- Holds a small reversing camera on the back of a crawler's upper lamp.
- Datum: the lamp's rear face, lengths rearward; heights from the lamp's foot.
- Lamp: rear face 67 wide and 29 high with an arched top, where two cooling grooves, 3.4 wide with their floor at height 22.4, run out at y = ±22; M2.5 threads, 6 deep, at y = ±20, height 15.5. The camera's lead comes out of a 3 mm hole at y = 5.2, height 15.5.
- A 0.5 rubber gasket lies between, 50 x 19 with rounded ends and a 14 mm hole.
- Camera: sealed capsule, 14 in diameter and 15 long, with its own LEDs at the rear; centred at y = 0, height 15.5. Its lead leaves from the front end and must turn sideways.
- It meets grit and the pipe's roof when the crawler backs, and water: the crawler is rated IP68, so it must stand immersion.
- 150 a year.

The capsule is 15 long and its lead needs space to turn, so I make the cap 18 deep. The camera then ends flush with the back, protected from knocks, and 3 mm stays free in front of it for the lead. The bore is 14.1 straight through, a close fit for bonding. It also just covers the lead's hole, whose far edge is 6.7 from the centre against a bore radius of 7.05. The bond must run unbroken round the camera, since it keeps water from that hole.

Outside it is a plain slot shape, 60 by 20. That covers the whole gasket. Only its upper corners stand out past the lamp's arched outline, by about 1 mm. They also close the rear ends of the two cooling grooves, which stay open upward. The outer edges have a 1.5 chamfer, since they are what rubs when the crawler backs.

Two M2.5 screws pass through at ±20 with their heads sunk 3 deep.

I mill it from 6061 bar in two set-ups. There is one profile, one bore and two stepped holes, so nothing here would repay a mould.

CAD program (CadQuery, mm):

```python
"""Lamp cap: x runs rearward from its front face, which lies the squeezed gasket's thickness behind the lamp's rear face; z from the lamp's foot."""

import cadquery as cq

LAMP_R = 11.5
LENS_RISE = 4
LAMP_CAP_L = 18
LAMP_CAP_SCREWS = [(-20, LAMP_R + LENS_RISE), (20, LAMP_R + LENS_RISE)]
CLEAR = {1.6: 1.8, 2: 2.4, 2.5: 2.9, 3: 3.4, 4: 4.5, 5: 5.5, 6: 6.6}

cap = (
    cq.Workplane("YZ")
    .pushPoints([(0, LAMP_R + LENS_RISE)])
    .slot2D(60, 20)
    .extrude(LAMP_CAP_L)
    .faces(">X")
    .edges()
    .chamfer(1.5)
)
cap = (
    cap.copyWorkplane(cq.Workplane("YZ", origin=(LAMP_CAP_L, 0, 0)))
    .pushPoints([(0, LAMP_R + LENS_RISE)])
    .hole(14.1)  # the reversing camera
    .pushPoints(LAMP_CAP_SCREWS)
    .cboreHole(CLEAR[2.5], 5, 3)
)

result = cap
```
